Each wheel has a fixed axle, held in a bored block on its suspension arm. The axle must not turn when the motor pulls with 14 N m. Design the piece that presses on it from below. Six per robot, 600 a year.

Datum: the axle's centre line. The axle is 17 mm across, with a flat 6.5 mm below centre that is 10.9 mm wide and 51 mm long. The block's underside is 6 mm below centre. It has four M5 threads, 13 mm deep, 32 mm apart fore and aft and 18 mm apart along the axle.

A spring's tip swings past in front, so nothing may reach more than 24 mm ahead of the centre line. The arm beside it hangs 22 mm below centre; stay above that, screw heads included. Water, grit and salt reach it.

A flat plate is enough, because the axle already has a flat. It is laser-cut from 10 mm aluminium 6061-T6, drilled, tumbled and anodised.

The flat lies 0.5 mm lower than the block, so the plate bears on the axle alone and all the screws' force clamps it. To turn, the axle would have to lift the plate on the flat's edge, 5.45 mm off centre: 14,000 / 5.45 = 2.6 kN. Four M5 screws at 3 kN each give 12 kN.

That force bends the plate between the screw rows. At the middle it is 6,000 × (16 − 2.7) / 567 mm³ = 141 MPa, about half the yield. So the screws are tightened to 3 N m (0.2 × 3,000 N × 5 mm); the 6 N m usual for an M5 would double the force and bring the plate to its yield.

The plate is 46 mm fore and aft, so it ends 23 mm ahead of the axle, and 34 mm along it. Holes of 6 mm let it settle on the flat. With 5 mm screw heads it hangs 21.5 mm below centre.

CAD program (build123d, mm):

```python
"""Axle cap. x runs fore and aft, y along the axle. The top, z = 10, bears on the flat, so the axle's centre line lies at z = 16.5."""

from build123d import *

X, Y, Z = Vector(1, 0, 0), Vector(0, 1, 0), Vector(0, 0, 1)
KNUCKLE_NOSE = 23  # the plate's reach ahead of the axle's centre line, short of the spring's tip that swings past
CAP_T, CAP_W, CAP_BOLTS = 10, 34, [(u, w) for u in (-16, 16) for w in (-9, 9)]


def prism(sketch, axis, start, end, mode=Mode.ADD):
    """Extrudes a sketch along x (drawn in y, z), y (drawn in x, z) or z."""
    plane = {"x": Plane.YZ.offset(start), "y": Plane.XZ.offset(-start), "z": Plane.XY.offset(start)}[axis]
    return extrude(plane * sketch, end - start, dir={"x": X, "y": Y, "z": Z}[axis], mode=mode)


def rounded(x, y, width, height, radius):
    with BuildSketch() as sketch:
        with Locations((x, y)):
            RectangleRounded(width, height, radius)
    return sketch.sketch


def posts(points, d, length, way=Z, mode=Mode.ADD):
    with Locations(*[Plane(Vector(*p), z_dir=way).location for p in points]):
        Cylinder(d / 2, length, align=(Align.CENTER, Align.CENTER, Align.MIN), mode=mode)


def holes(points, d, depth, way=Z):
    posts(points, d, depth, way, Mode.SUBTRACT)


with BuildPart() as cap:
    prism(rounded(0, 0, 2 * KNUCKLE_NOSE, CAP_W, 5), "z", 0, CAP_T)
    holes([(*p, 0) for p in CAP_BOLTS], 6, CAP_T)

result = cap.part
```
